Forty of these sliding fingers share 4000 A between a breaker's studs and the cell's stabs. Each breaker has 240, so plan for 72,000 a year.

Take s in mm from the stud's end toward the stab, and h from their common mid-plane. Fingers stand in facing rows above and below it.

- Stud: 16 thick, running back from s = 0.
- Stab: 12.7 thick, pushed in as far as s = 36.
- Cage: a 2 mm wall at s = 28 to 30. A bar reaches h = 9.5; above it each finger has a slot 3.3 wide.
- Leaf spring: its ends press at s = -13 and 21, on a seat at h = 19, with 80 N in all once the stab is in.
- Room: up to h = 38, where the next cluster's half begins, and back to s = -56.

The finger must grip by spring force, find the stab unaided and stay in the cage when the stab is withdrawn.

At 72,000 a year a compound die pays, so the finger is a flat blank from hard copper strip, 3 thick to run in the 3.3 slot, and silvered for the contacts.

Each finger carries 4000 / 40 = 100 A. It is thinnest between the spring's seat at h = 19 and its belly at h = 9, where 10 x 3 mm gives 3.3 A/mm². The belly clears the stud by 1, so the finger bears only on a heel at its rear end and can rock there.

The jaw stands at h = 5.3. Facing fingers are thus 10.6 apart, and the 12.7 stab pushes each out by about 1, against the spring. A radius of 13 at the mouth guides the stab in.

A notch 3 wide straddles the cage's wall. It keeps the finger from being dragged out with the stab, and its roof rests on the bar, which sets the jaw's gap when no stab is there.

CAD program (build123d, mm):

```python
"""Cluster finger. The jaws take a flat stab 12.7 thick.

The stud's end lies at y = -58 and the stab comes from -y, so s = -58 - y; h is z. Drawn for the upper row.
"""

from build123d import *

STUD_T = 16
CAGE_T = 2
CAGE_FACE = -88
CAGE_BAR = 9.5
FINGER_T = 3
JAW, FINGER_BACK, FINGER_TIP, FINGER_TOP, FINGER_SHOULDER = 5.3, 19, -118, 24, 27
FINGER_EYE = (-108, 15.5, 3)
LEAF_Y = -62
LEAF_SPAN = 34
FINGER = (
    (FINGER_TIP, FINGER_TOP, 1.5), (FINGER_TIP, JAW, 13), (-100, JAW, 3), (-94, 7, 3),
    (CAGE_FACE - 0.5, 7, 0.5), (CAGE_FACE - 0.5, CAGE_BAR, 0.5), (CAGE_FACE + CAGE_T + 0.5, CAGE_BAR, 0.5), (CAGE_FACE + CAGE_T + 0.5, 7, 0.5),
    (-68, 7, 3), (-60, 9, 3), (-42, 9, 3), (-38, STUD_T / 2, 3), (-26, STUD_T / 2, 6), (-26, 22, 4),
    (LEAF_Y + LEAF_SPAN / 2 + 0.5, 22, 1), (LEAF_Y + LEAF_SPAN / 2 + 0.5, FINGER_BACK, 0.5),
    (LEAF_Y - LEAF_SPAN / 2 - 0.5, FINGER_BACK, 0.5), (LEAF_Y - LEAF_SPAN / 2 - 0.5, FINGER_SHOULDER, 1.5), (-94, FINGER_SHOULDER, 12), (-105, FINGER_TOP, 12))


def profile(plane, corners, eyes=(), holes=(), blends=()):
    """A flat outline, with round eyes (u, v, diameter) added and holes cut; blends (u, v, radius) round the corners that the eyes leave."""
    with BuildSketch(plane) as sketch:
        Polygon(*[c[:2] for c in corners], align=None)
        for u, v, radius in (c for c in corners if len(c) == 3):
            fillet(sketch.vertices().sort_by_distance((u, v, 0))[0], radius)
        for rounds, mode in ((eyes, Mode.ADD), (holes, Mode.SUBTRACT)):
            for u, v, d in rounds:
                with Locations((u, v)):
                    Circle(d / 2, mode=mode)
        for u, v, radius in blends:
            fillet(sketch.vertices().sort_by_distance((u, v, 0))[0], radius)
    return sketch.sketch


with BuildPart() as finger:
    extrude(profile(Plane.YZ, FINGER, holes=[FINGER_EYE]), FINGER_T / 2, both=True)

result = finger.part
```
